Three hardened pins of 16 mm, on a 105 mm circle, stand on an earthed gearbox output and enter a live steel plate; each needs an insulating seat in that plate. The plate is 12 mm thick there, with 22 mm holes, and its back lies 3 mm in front of the output's face. The pins stand 14 mm out of that face, and pins and holes can be up to 0.08 mm out of line. Clamping friction normally carries the torque. If it slips, the three pins must take 2,500 N m. Each machine has six such seats, so 720 a year.

If the clamping slips, each pin takes 2,500 / (3 x 0.0525) = 15.9 kN. A soft plastic would creep under that, so the bush is cotton-phenolic laminate, turned and bored from rod in one chucking so that the wall is even.

The pin stands in the plate for 11 mm, which gives 15,900 / (16 x 11) = 90 MPa, or a little over 100 MPa once the chamfers are taken off. I accept that for a rare overload, to be proved by test. These figures assume equal shares, though. With pins up to 0.08 mm out of line, their gaps can differ by 0.16 mm, while a bush gives only about 0.04 mm at 100 MPa. The first pin to touch can therefore carry up to 2,500 / 0.0525 = 47.6 kN, at some 300 MPa, and crush its bush until the others bear. The test must be run with pins that far out of line, and must show that the crushed bush still insulates.

The outside is 22.04 mm, a press fit in the 22 mm hole. The bore is 16.3 mm: the play lets all three pins enter despite the misalignment, and causes no backlash, because friction does the daily work. The press fit closes the bore by about 0.04 mm, and the pins, ground to m6, measure about 16.012 mm, which leaves a pin 0.12 mm to each side where 0.08 mm is needed. A bore of 16.2 mm would leave only 0.07 mm. At 11.8 mm long, the bush stays 0.1 mm inside both faces of the plate and never carries the clamping force.

The part in FreeCAD (millimetres):

```python
"""Insulating bush. Takes a drive pin in the faceplate's web.

z = 0 is the end away from the gearbox; the chamfered end is pressed in first and faces the gearbox.
"""

import FreeCAD as App
import Part
from FreeCAD import Vector

LAMINATE_PRESS = 0.04  # on a laminate bush that is pressed into steel
FACEPLATE_WEB = 12
DRIVE_PIN_D = 16
BUSH_D = 22
DRIVE_PIN_PLAY = 0.3  # before pressing in, which closes the bore by about 0.04; takes up the scatter between the reducer's pin holes and the faceplate's; the screws' friction carries the torque, without backlash


outside, bore, length = BUSH_D + LAMINATE_PRESS, DRIVE_PIN_D + DRIVE_PIN_PLAY, FACEPLATE_WEB - 0.2
bush = Part.makeCylinder(outside / 2, length).cut(Part.makeCylinder(bore / 2, length))
bush = bush.makeChamfer(0.5, [e for e in bush.Edges if e.CenterOfMass.z > length - 0.01])

result = bush
Part.show(result)
```
